Our robot's right side panel and the window above it are thin formed sheets. They need a support that ties them to the deck.

Datum: x forward from the wheelbase's middle, y outward from the centre line, z from the floor. The outer skin is at about y 262, 260 and 252 at x −140, 0 and 140 (z 240), and leans in to 210, 207 and 196 at z 540. The panel's inner face is 3 mm under that skin, the window's 13.5 mm. In a dent between x −104 and 72, up to z 346, the panel lies up to 4 mm deeper. The panel reaches up to z 410 at x −56 and 366 at x 140. The window starts at x −108.

The deck's top is at z 259, with M4 threads at x −100 and 60, y 191. The deck ends at y 228, and at y 200 between x −40 and 110. A box's 1 mm flange lies on it out to y 197, with screws at x −140 and 136. The box's wall is at y 181.

It carries under 1 kg, shaken by rough slabs. 100 a year.

Both sheets are curved and lean inward, at two different depths. Nylon powder printing follows that without a tool, and PA12 is tough enough for shaking.

The rib is an open frame, 5 mm thick, that runs 17 to 22 mm under the skin. A rail lies along the deck, with three uprights 24 mm wide. The rear one stops at z 330, since there is no window there. The other two go up behind the window.

Pads 20 mm wide reach out from the frame to the sheets. Two meet the panel and two the window, each with 0.15 mm left for glue.

The foot is 5 mm thick and has two 4.5 mm holes for the deck's screws. Its underside is cut back 1 mm over the box's flange, and its ends are cut away round the box's own screws. Three gussets, 4 mm thick, brace the frame against leaning.

The part in CadQuery (millimetres):

```python
"""Right side rib. It is drawn in the robot's place, where the right side is at negative y: outward is -y."""

import math
import cadquery as cq

SIDES = (-1, 1)  # the rib's rear and front ends
CLEAR = {2.5: 2.9, 3: 3.4, 4: 4.5, 5: 5.5, 6: 6.6, 8: 9}  # clearance holes
WALL = 3
SILL_Z, SILL_PLAN = 60, (384, 366, 200, 238, -354, 226, -366, 80, 30)
CREASE_PLAN = (400, 378, 224, 260, -382, 250, -396, 80, 32)
CREST_Z, CREST_PLAN = 540, (366, 340, 166, 207, -323, 203, -334, 45, 25)
CREASE_Z, CREASE_X, CREASE_RUN, CREASE_FALL = 240, -80, 310, 20  # the waist crease arches over its highest point
NOSE_DIP_X, NOSE_DIP_RUN = 300, 100
GLASS_DEPTH, BOND = 10.5, 0.15  # how deep the black glazing lies; the glue line
DECK = (301, 456, 5)
DECK_Z = 254
RIB_SCREWS = [(-100, 191), (60, 191)]
DECK_TOP = DECK_Z + DECK[2]
BOX_Y = 181
BOX_T = 1
BOX_FLANGE = 16


def crease_z(x):
    return CREASE_Z - CREASE_FALL * ((x - CREASE_X) / CREASE_RUN) ** 2 - 1.6 * CREASE_FALL * (max(x - NOSE_DIP_X, 0) / NOSE_DIP_RUN) ** 2


def block(x0, x1, y0, y1, z0, z1):
    return (
        cq.Workplane("XY")
        .box(abs(x1 - x0), abs(y1 - y0), abs(z1 - z0), centered=False)
        .translate((min(x0, x1), min(y0, y1), min(z0, z1)))
    )


def plan_wire(plan, inset, height):
    """One ring of the skin: four long arcs and four corners, lifted to height(x)."""
    nose, fx, fy, waist, rx, ry, tail, front_r, rear_r = plan
    ring = (
        cq.Sketch()
        .arc((fx, -fy), (nose, 0), (fx, fy))
        .arc((fx, fy), (0, waist), (rx, ry))
        .arc((rx, ry), (tail, 0), (rx, -ry))
        .arc((rx, -ry), (0, -waist), (fx, -fy))
        .assemble()
        .vertices(">X")
        .fillet(front_r)
        .reset()
        .vertices("<X")
        .fillet(rear_r)
        .reset()
        .wires()
        .val()
        .offset2D(-inset)[0]
    )

    def angle(edge):
        middle = edge.positionAt(0.5)
        return (math.atan2(middle.y, middle.x) + 0.1) % math.tau

    edges = []
    for arc in sorted(ring.Edges(), key=angle):
        spots = [arc.positionAt(k / 8) for k in range(9)]
        if spots[0].cross(spots[-1]).z < 0:
            spots.reverse()
        edges.append(cq.Edge.makeSpline([cq.Vector(p.x, p.y, height(p.x)) for p in spots], parameters=list(range(9))))
    return cq.Wire.assembleEdges(edges)


def skin(inset):
    """The body as one solid, leaning in above and below the waist crease."""
    rings = [(SILL_PLAN, lambda x: SILL_Z), (CREASE_PLAN, crease_z), (CREST_PLAN, lambda x: CREST_Z)]
    return cq.Workplane(obj=cq.Solid.makeLoft([plan_wire(plan, inset, height) for plan, height in rings], True))


def layer(outer, inner):
    """What lies between two depths under the skin."""
    return skin(outer).cut(skin(inner))


def make_right_side_rib():
    """Bonded to the side panel and its window, and screwed to the deck."""
    z, behind_glass, flange = DECK_TOP, GLASS_DEPTH + WALL + BOND, BOX_Y + BOX_FLANGE + 0.5
    frame = [(-140, z), (140, z), (140, 424), (116, 426), (116, z + 26), (-46, z + 26), (-46, 438), (-70, 436), (-70, z + 26), (-116, z + 26), (-116, 330), (-140, 330)]
    inside = skin(19)

    rib = layer(17, 22).intersect(cq.Workplane("XZ", origin=(0, -100, 0)).polyline(frame).close().extrude(200))
    panel_pads = block(-138, -118, -300, 0, z + 8, 326).union(block(118, 138, -300, 0, z + 8, 326))
    rib = rib.union(layer(WALL + BOND, 19).intersect(panel_pads))
    window_pads = block(-68, -48, -300, 0, 416, 434).union(block(118, 138, -300, 0, 382, 420))
    rib = rib.union(layer(behind_glass, 19).intersect(window_pads))
    rib = rib.union(inside.intersect(block(-138, 138, -300, 7 - RIB_SCREWS[0][1], z, z + 5)))

    # over the box's flange, clear of its screws
    rib = rib.cut(block(-140, 140, -flange, 0, z, z + BOX_T))
    for s in SIDES:
        rib = rib.cut(block(s * 128, s * 140, -flange, 0, z, z + 5))

    for x in (-132, -60, 126):
        gusset = cq.Workplane("YZ", origin=(x, 0, 0)).polyline([(-260, z), (-198, z), (-260, z + 44)]).close().extrude(4)
        rib = rib.union(inside.intersect(gusset))

    screws = cq.Workplane("XY", origin=(0, 0, z)).pushPoints([(x, -y) for x, y in RIB_SCREWS]).circle(CLEAR[4] / 2).extrude(5)
    return rib.cut(screws)


result = make_right_side_rib()
```
